A robot's head, with screen and sensors, stands on two uprights over a steel shelf. Each upright has the shelf's top at 0 mm under it and a 3 mm plate at 414 mm on it, both with a 5.5 mm hole on the upright's axis. On its front face, 10 mm ahead of that axis, a bracket is held by M5 screws at 198 and 222 mm, which must allow some adjustment in height. A hand leaning on the top with 100 N, 235 mm behind the uprights, would bend each with 12 N m if nothing else helped; covers at the sides take a share. The yearly need is 3,000.

The bracket's screws decide the form: they want threads in the front face that can shift in height. Slotted 20 by 20 mm profile in 6063-T6 gives them through slot nuts, with no drilling along the length. It also puts the front face 10 mm from the axis, as asked.

Each post is sawn to 414 mm. The profile's 4.2 mm core is tapped M5, 16 mm deep, at both ends, so one central screw through the shelf and one through the top plate hold it.

The section has a modulus of about 740 mm³, so 12 N m give 12,000 / 740 = 16 MPa. Stiffness is the tighter side: carrying that moment alone, a post would lean about half a degree at the top, so the share that the side covers take is needed.

CAD program (build123d, mm):

```python
"""Upper post."""

import math
from build123d import *

POST = 20
SHELF_TOP = 490
MAST_TOP = 904
POST_SLOT, POST_LIP, POST_SLOT_DEPTH, POST_CORE, POST_THREAD = 6.2, 1.8, 6, 4.2, 16  # 20 x 20 profile, slot 6
UP = (Align.CENTER, Align.CENTER, Align.MIN)


def tan(angle):
    return math.tan(math.radians(angle))


def rods(plane, points, d, length, draft=0, mode=Mode.ADD):
    """Round bosses that rise from a plane and widen by the draft; or, subtracted, holes."""
    with Locations(*[plane.location * Pos(*p) for p in points]):
        if draft:
            Cone(d / 2, d / 2 + length * tan(draft), length, align=UP, mode=mode)
        else:
            Cylinder(d / 2, length, align=UP, mode=mode)


def holes(points, d, depth, plane=Plane.XY):
    rods(plane, points, d, depth, mode=Mode.SUBTRACT)


def post_section():
    lip, floor = POST / 2 - POST_LIP, POST / 2 - POST_SLOT_DEPTH
    half = [(floor, -2.8), (lip - 1.5, -5.5), (lip, -5.5), (lip, -POST_SLOT / 2), (POST, -POST_SLOT / 2)]
    with BuildSketch() as section:
        RectangleRounded(POST, POST, 1.5)
        with PolarLocations(0, 4):
            Polygon(*half, *[(x, -y) for x, y in half[::-1]], align=None, mode=Mode.SUBTRACT)
        Circle(POST_CORE / 2, mode=Mode.SUBTRACT)
    return section.sketch


length = MAST_TOP - SHELF_TOP

with BuildPart() as profile:
    extrude(post_section(), length)
    holes([(0, 0), (0, 0, length - POST_THREAD)], 5, POST_THREAD)

result = profile.part
```
